Eight small coils sweep the electron beam, and something has to hold them true to its axis.

They go into a 30 mm bore in the objective lens's iron pole. Heights are from the bore's floor; a lid closes the bore at 77. A 10 mm metal tube, which holds the vacuum, runs up the middle. Round it the floor has an O-ring gland, 13.2 mm wide, that your part must cover.

Each coil is 24 mm tall, 12 wide and 5 thick, with half-round ends. Four stand at 90° round the axis with their middles at height 22, and four more at 62. Their inner faces are 7.5 mm from the axis. The wires are joined inside the bore and leave by a hole in its wall at height 71.

The coils' fields change with every picture line. The space is in air and reaches 50 °C. Your part and the coils are glued in for good. Quantity: 80 a year.

A metal former would carry eddy currents and make the beam lag behind the sweep, so this one is PEEK. It insulates, stays stable at 50 °C and machines cleanly. It is turned, then its eight pockets are milled from four sides.

Two collars of 29.95 mm, each 1.2 mm high, centre it in the bore. Between them the waist is 28 mm, which leaves 1 mm all round for the wire joints. The coils' outer corners lie 13.9 mm from the axis, just inside that waist.

The pockets are 24.2 × 12.2 mm with flat floors 7.5 mm out. That leaves 2.4 mm of wall to the 10.1 mm bore, and necks of 2 mm between neighbouring pockets. Pockets 15 mm wide would meet and cut the corner posts off the core.

The flat foot closes the O-ring's gland. The height is 76.8 ± 0.1 mm, because 77 mm would fill the room under the lid and leave no gap. From 20 to 50 °C PEEK grows about 35 millionths per degree more than iron, which is 0.08 mm over this height, so a part of 77 mm would push the lid off its seat when warm. The tallest part, at 76.9 mm, still has 0.02 mm of gap at 50 °C.

The model, in OpenSCAD:

```openscad
// Scan former.

$fn = 96;

PLAY = 0.05;
DETECTOR_BLOCK_Z = 154;
SPIGOT_H = 3;
FORMER_D = 30;
LINER_D = 10;
LINER_FLANGE_T = 4;
SCAN_Z = 76;
SCAN_TOP = DETECTOR_BLOCK_Z + SPIGOT_H - LINER_FLANGE_T;
SCAN_TIERS = [98, 138];
SCAN_COIL = [24, 12];
COIL_SEAT_R = 7.5;
LID_GAP = 0.2;  // PEEK grows more than the iron round it

// A slot along x, extruded from z = 0.
module slot(length, width, height) {
    linear_extrude(height)
        hull()
            for (side = [-1, 1])
                translate([side * (length - width) / 2, 0])
                    circle(d = width);
}

// A place on the column: z points away from the axis, and x along it.
module radial(azimuth, r, z) {
    rotate([0, 0, azimuth])
        translate([r, 0, z])
            rotate([0, 90, 0])
                children();
}

// It centres by two collars; the coils are joined in the waist between them. Its foot shuts the gland of the liner's O-ring.
module coil_former(height) {
    hole = LINER_D + 0.1;
    edge = 0.3;
    collar_h = 1.2;
    collar_r = (FORMER_D - PLAY) / 2;
    waist_r = (FORMER_D - 2) / 2;

    rotate_extrude()
        polygon([
            [hole / 2, 0],
            [collar_r - edge, 0],
            [collar_r, edge],
            [collar_r, collar_h],
            [waist_r, collar_h],
            [waist_r, height - collar_h],
            [collar_r, height - collar_h],
            [collar_r, height - edge],
            [collar_r - edge, height],
            [hole / 2, height]
        ]);
}

length = SCAN_COIL[0] + 0.2;
width = SCAN_COIL[1] + 0.2;

difference() {
    coil_former(SCAN_TOP - SCAN_Z - LID_GAP);
    for (z = SCAN_TIERS, k = [0:3])
        radial(90 * k, COIL_SEAT_R, z - SCAN_Z)
            slot(length, width, FORMER_D / 2);
}
```
